We need the outboard half of the gear case that forms the right wheel arm of a robot vacuum. It closes the gear train against dust, supports the pins' outer ends and carries the arm's outer pivot.

Heights run outboard from the joint with the inner half; lengths run from the pivot toward the axle at 50 mm.

- Pins of 2 mm at 12.5, 25 and 37.5, ending at 4.1, 4.9 and 7.4. Their gears end at -1.25, 1.1 and 6.05; largest radius 9.6.
- Axle gear ends at 5.95, its 4 mm axle at 7.0. The axle has its bearings in the inner half.
- Inner half: outline 13.5 mm round the pivot-to-axle line, with a lip 1 mm high set in by 1.1. Holes for 2.2 mm tapping screws at (61.5, -7), (25, -13.5), (40, 13.5) and (-9, -10), up positive.
- Chassis saddle: bore 8.3, wall face at 10.

A jammed wheel puts 22 N on the last teeth.

The difficulty here is that three pins are already held by the other half, and this one must drop over all of them. ABS shrinks about 0.5%, or 0.13 mm over the 25 mm from first to last pin, and batches vary. So only the middle pin gets a round hole, of 2.05 mm. The outer two sit in slots 0.4 mm longer than wide, along the row; the flanks of the slots still hold them sideways.

The pin bosses differ in height and end 0.1 mm from each gear, so they also keep the gears in place. The axle passes into a 5.2 mm hole with room all round, since a third bearing would fight the two bushes.

A hollow 8 mm trunnion turns in the saddle, and a 12 mm shoulder at its root stops 0.25 mm from the chassis wall. The roof is 2.1 mm thick. A groove takes the inner half's lip with 0.1 mm of play, and screw heads sink into wells.

CAD program (CadQuery, mm):

```python
"""Right outer case. Its z runs outboard from the inner half's inboard face, so that the joint lies at z = 8.5; x runs from the pivot toward the axle, and y points down."""

from math import radians, tan
import cadquery as cq

DRAFT, LEAD_IN = 0.6, 0.3
CORNER_R = 1
PIN_HOLE = 2.05
MODULE = 0.5
PINION_Z = 13
WHEEL_Z = 37
TRAIN_W, TRAIN_STEP, AXLE_GEAR_W = 2, 2.35, 4.7  # wheel drives; a jammed wheel, at the bridge's current limit, puts 33 MPa on the last teeth
GEAR_PIN_ROOM = 12.1
PIN_SLOT = 0.4  # the outer case takes its first and last pin in slots along their row, so much longer than wide, which allow for its shrinkage
MESH = MODULE * (PINION_Z + WHEEL_Z) / 2
TRAIN_L = (*[TRAIN_STEP + TRAIN_W + 0.2] * 2, TRAIN_STEP + AXLE_GEAR_W + 0.1)  # a wheel drive's three clusters
TYRE_Y = 79.5
ARM_L = 4 * MESH
AXLE_D = 4
CASE_Y, CASE_W, CASE_R, CASE_FLOOR, CASE_WALL = 96.5, 17, 13.5, 2.1, 2.15
CASE_SCREWS = [(61.5, 7), (25, 13.5), (40, -13.5), (-9, 10)]
CASE_SEAT_H = CASE_W / 2 + 4.2
WHEEL_PLANE = CASE_FLOOR + 0.6  # the first gear, over the case's inboard face
WHEEL_PINS = (0.8, 1.6, 4.1)  # where each pin begins
PIVOT_D = 8
BOX_Y1 = 115
GEAR_PINS = [(MESH * k, 0) for k in (1, 2, 3)]
AXLE_GEAR_H = WHEEL_PLANE + 3 * TRAIN_STEP
AXLE_ENDS = (TYRE_Y + 1.8 - CASE_Y, CASE_W - 1.5)


def turned(points, place=(0, 0)):
    """A profile of (r, z) turned about z, then moved to its place."""
    return cq.Workplane("XZ").polyline(points).close().revolve(360, (0, 0), (0, 1)).translate((*place, 0))


def post(d, z0, z1, place=(0, 0), angle=DRAFT):
    return turned([(0, z0), (d / 2, z0), (d / 2 - abs(z1 - z0) * tan(radians(angle)), z1), (0, z1)], place)


def boss(d, z0, z1, place):
    """A post that is d across at its free end z1."""
    return post(d + 2 * abs(z1 - z0) * tan(radians(DRAFT)), z0, z1, place)


def bore(d, z0, z1, place):
    """A hole from its mouth at z0 up to z1, with a lead-in."""
    return turned([(0, z0), (d / 2 + LEAD_IN, z0), (d / 2, z0 + LEAD_IN), (d / 2, z1), (0, z1)], place)


def stadium(stretch, d, z0, z1, place, angle=DRAFT):
    """A slot shape, d wide at z0, that narrows toward z1."""
    return cq.Workplane("XY", origin=(*place, z0)).slot2D(stretch + d, d).extrude(z1 - z0, taper=angle)


def slot(d, stretch, z0, z1, place):
    """A bore that is drawn out along x by stretch; it is d wide at its floor, and opens by 1 degree."""
    mouth = d + 2 * (z1 - z0) * tan(radians(1))
    lead_in = stadium(stretch, mouth + 2 * LEAD_IN, z0, z0 + LEAD_IN, place, 45)
    return stadium(stretch, mouth, z0, z1, place, 1).union(lead_in)


def near_screw(vertex):
    return any((vertex.Center() - cq.Vector(x, y, 0)).Length < 3 for x, y in CASE_SCREWS)


seam, roof = CASE_W / 2, CASE_W - CASE_FLOOR
middle = (ARM_L / 2, 0)

# The plan inside a gear case, with round corners beside the screws.
gear_room = (
    cq.Sketch()
    .push([middle])
    .slot(ARM_L, 2 * (CASE_R - CASE_WALL))
    .reset()
    .push(CASE_SCREWS)
    .circle(2.9, mode="s")
    .reset()
    .vertices()
    .filter(near_screw)
    .fillet(1.5 * CORNER_R)
    .reset()
)
room = (
    cq.Workplane("XY", origin=(0, 0, seam))
    .placeSketch(gear_room)
    .extrude(roof - seam, taper=1)
    .faces(">Z")
    .edges()
    .fillet(CORNER_R)
)

case = stadium(ARM_L, 2 * CASE_R, seam, CASE_W, middle)
rim = stadium(ARM_L, 2 * (CASE_R - 1), seam, seam + 1.15, middle, 2)
for screw in CASE_SCREWS:
    case = case.union(post(2 * 3.35, seam, CASE_W, screw))
    rim = rim.cut(post(2 * 3.3, seam, seam + 1.15, screw, -2))

case = (
    case.union(post(12, CASE_W, BOX_Y1 - 0.25 - CASE_Y, angle=0))
    .union(post(PIVOT_D, CASE_W, CASE_W + 4, angle=0))
    .cut(room)
    .cut(rim)
    .cut(post(4.6, roof, CASE_W + 2.4))
)

for k, pin in enumerate(GEAR_PINS):
    mouth, floor = WHEEL_PLANE + k * TRAIN_STEP + TRAIN_L[k] + 0.1, WHEEL_PINS[k] + GEAR_PIN_ROOM
    if k == 1:  # the middle pin places the two halves; the others bear the teeth's force on the flanks of their slots
        case = case.union(boss(4.3, roof + 1, mouth, pin)).cut(bore(PIN_HOLE, mouth, floor, pin))
    else:
        case = case.union(boss(4.3 + PIN_SLOT, roof + 1, mouth, pin)).cut(slot(PIN_HOLE, PIN_SLOT, mouth, floor, pin))

axle, axle_mouth = (ARM_L, 0), AXLE_GEAR_H + AXLE_GEAR_W + 0.15
case = case.union(boss(7.6, roof + 1, axle_mouth, axle)).cut(bore(AXLE_D + 1.2, axle_mouth, AXLE_ENDS[1] + 0.3, axle))

for screw in CASE_SCREWS:
    case = case.cut(post(4.55, CASE_W, CASE_SEAT_H, screw, 1)).cut(post(2.6, CASE_SEAT_H, seam, screw, 1))

result = case
```
